This housing holds the rack and pinion of a rover's steering, outdoors, 200 a year, against a rack force of 1,530 N rated and 3,870 N at peak. From the pinion's axis and the mounting face: the reducer's 40 mm pilot stands 2 mm proud of that face; the pinion, 33 mm over its teeth and 22 mm wide, is centred 24 mm out between two bearings of 25 x 37 x 7 mm, and goes in from the mounting side; the 20 mm rack runs crosswise, 23.5 mm below the axis and 24 mm out, in two bushes of 24 mm outside diameter pressed in 18 mm deep. An M12 thrust screw must reach the rack's back from below, M6 threads in the mounting plate lie at ±33 mm across and 18 mm above or 41 mm below the axis, a flat cover closes the front, and the rack's end joints need everything kept within ±66 mm.

The mesh depends on the distance between two crossing bores, so both belong in one solid block. I mill it from 6061-T6 and anodise it with both bores masked, since a 10 µm film would narrow them by about 10 µm and nearly double the bearings' 12 µm press; 200 a year would not repay a casting pattern plus the same machining.

The block is 84 x 75 x 47 mm. From the mounting face one set-up cuts the 40 mm recess, 3 mm deep, and the 37 mm press bore. The recess centres the housing on the reducer's pilot, so pinion and shaft share an axis. The bore runs to 42 mm, where it steps down to 34 mm and stops the far bearing.

At peak the tooth force on the pinion is 3,870 / cos 20° = 4,120 N, or about 2,060 N a bearing.

The rack's 24 mm bore is reamed right through in one pass, which lines up both bushes. Away from the pinion's bore it leaves at least 11 mm of metal in front and behind. The thrust screw's hole enters it from below, opposite the mesh. Four 6.6 mm holes take long M6 screws that hold cover and housing together.

The model, in build123d:

```python
"""Rack housing. Drawn about the pinion's axis, z toward the nose from the face that lies on the steering plate."""

from build123d import *

X, Y, Z = Vector(1, 0, 0), Vector(0, 1, 0), Vector(0, 0, 1)
CUT = Mode.SUBTRACT
CLEAR = {3: 3.4, 4: 4.5, 5: 5.5, 6: 6.6, 8: 9, 16: 16.4, 20: 20.5}
LEAD_IN = 0.5
SNUG = 0.006  # a side, where both rings of a thin bearing are pressed
WHEELBASE = 650
TYRE_D = 330
FRONT_X = -WHEELBASE / 2
AXLE_Z = TYRE_D / 2
HEAVY_T = 6
BEAM_W = 40
KNUCKLE_TOP = 20
BALL_W = 14
BALL_WASHER = 2
SPACER_L = 9
GEAR_X = FRONT_X - BEAM_W / 2 - SPACER_L
RACK_X, RACK_Z, RACK_D = -384, AXLE_Z + KNUCKLE_TOP - BALL_WASHER - BALL_W / 2, 20
MODULE = 1.5
PINION_TEETH = 20
PINION_W = 22
PINION_R = MODULE * PINION_TEETH / 2
PINION_Z = RACK_Z + RACK_D / 2 - MODULE + PINION_R
PINION_SEAT = 37
PINION_BEARING_W = 7
HOUSING_Y, HOUSING_T, HOUSING_LOW, HOUSING_TOP, HOUSING_CORNER = 42, 47, -48, 27, 6  # from the pinion's axis
HOUSING_SCREWS = [(y, z) for y in (-33, 33) for z in (-41, 18)]
YOKE_D = 12
RACK_BUSH_D = 24
STEER_GEAR = dict(d=60, length=80, pilot=40, pilot_l=8, collar=17, collar_l=10, shaft=14, tip=31.5, key=5, screw=5, pcd=52)


def pad(plane, corners, amount, mode=Mode.ADD, radius=0):
    """Extrudes a polygon drawn on plane, its corners rounded by radius."""
    with BuildSketch(plane) as sketch:
        Polygon(*corners, align=None)
        if radius:
            fillet(sketch.vertices(), radius)
    extrude(sketch.sketch, amount, dir=plane.z_dir, mode=mode)


def block(xs, ys, zs, mode=Mode.ADD, radius=0, along=Z):
    """A box between two values of x, y and z; its edges along one axis are rounded by radius."""
    plane, us, vs, ws = (Plane.YZ, ys, zs, xs) if along == X else (Plane.ZX, zs, xs, ys) if along == Y else (Plane.XY, xs, ys, zs)
    pad(plane.offset(ws[0]), [(us[0], vs[0]), (us[1], vs[0]), (us[1], vs[1]), (us[0], vs[1])], ws[1] - ws[0], mode, radius)


def span(size, middle=0):
    return middle - size / 2, middle + size / 2


def bosses(d, points, along, length, mode=Mode.ADD):
    add([Solid.make_cylinder(d / 2, length, Plane(origin=point, z_dir=along)) for point in points], mode=mode)


def holes(d, points, along, depth):
    bosses(d, points, along, depth, CUT)


def turned(profile, mode=Mode.ADD):
    """Revolves a profile of (radius, z) about z."""
    with BuildSketch(Plane.XZ) as sketch:
        Polygon(*profile, align=None)
    revolve(sketch.sketch, Axis.Z, mode=mode)


RACK_DROP, RACK_DEPTH = RACK_Z - PINION_Z, GEAR_X - HEAVY_T - RACK_X
HOUSING_BORES = [(PINION_SEAT - 3, HOUSING_T), (PINION_SEAT - 2 * SNUG, RACK_DEPTH + PINION_W / 2 + PINION_BEARING_W), (STEER_GEAR["pilot"], 3)]  # diameter, depth

with BuildPart() as housing:
    block(span(2 * HOUSING_Y), (HOUSING_LOW, HOUSING_TOP), (0, HOUSING_T), radius=HOUSING_CORNER)
    for d, depth in HOUSING_BORES:
        holes(d, [(0, 0, 0)], Z, depth)
    for (d, _), mouth in zip(HOUSING_BORES[1:], (HOUSING_BORES[2][1], 0)):
        turned([(0, mouth), (d / 2 + LEAD_IN, mouth), (d / 2 - LEAD_IN, mouth + 2 * LEAD_IN), (0, mouth + 2 * LEAD_IN)], CUT)
    holes(RACK_BUSH_D, [(-HOUSING_Y, RACK_DROP, RACK_DEPTH)], X, 2 * HOUSING_Y)
    holes(YOKE_D, [(0, HOUSING_LOW, RACK_DEPTH)], Y, RACK_DROP - HOUSING_LOW)
    holes(CLEAR[6], [(u, v, 0) for u, v in HOUSING_SCREWS], Z, HOUSING_T)

result = housing.part
```
